A hydraulic oil tank of 4 mm steel sheet needs a threaded seat in two places: one in the floor for the drain plug, one in a side wall for the sight glass. The same piece should do both.

- Thread: M22 x 1.5. The plug's thread is 14 mm long and the glass's 10. Both seal on a face 27 mm across, each with a sealing ring, usually 1.5 mm thick.
- The sheet has a 24 mm hole at each place; the seat goes on outside, for good.
- Under the floor there are only 16 mm down to the deck, which has a 44 mm hole below the plug. The plug's head is 4 mm high and must not stand below the deck's top face.

It holds oil at tank pressure only. Make 80 a year.

The 4 mm sheet alone would hold under three turns of an M22 x 1.5 thread, so the seat has to bring its own depth.

The floor position sets the limit: 16 mm of space less the 4 mm plug head and its 1.5 mm ring leaves 10.5. A piece 12 mm thick would put the plug's head 1.5 mm below the deck's top face, so this one is 10 mm thick, which keeps the head 0.5 mm above that face. It still offers over six turns, and the plug's last 2.5 mm end in the sheet's hole.

A diameter of 40 mm leaves 6.5 mm round the 27 mm sealing face, so the fillet weld at the foot stays away from the seal.

S235 round bar matches the sheet for welding. It is sawn into discs, turned flat on both faces, and drilled and tapped through square to them, because a sealing ring would leak on a sawn face. With no features on either face, it can't be welded on the wrong way round.

The model, in build123d:

```python
"""Tank boss."""

import functools
from build123d import *

CUT = Mode.SUBTRACT
PLUG_THREAD = 22
BOSS_D = 40
BOSS_T = 10  # with the plug's ring and head it takes 15.5 of the 16 under the tank's floor


def bosses(places, d, length, mode=Mode.ADD):
    """Cylinders that rise from each place, or sink from it if the length is negative."""
    with Locations(*[place * Pos(0, 0, length / 2) for place in places]):
        Cylinder(d / 2, abs(length), mode=mode)


def barrel(d, z0, z1, mode=Mode.ADD):
    bosses([Pos(0, 0, z0)], d, z1 - z0, mode)


@functools.cache
def make_tank_boss():
    with BuildPart() as part:
        barrel(BOSS_D, 0, BOSS_T)
        barrel(PLUG_THREAD, 0, BOSS_T, CUT)
    return part.part


result = make_tank_boss()
```
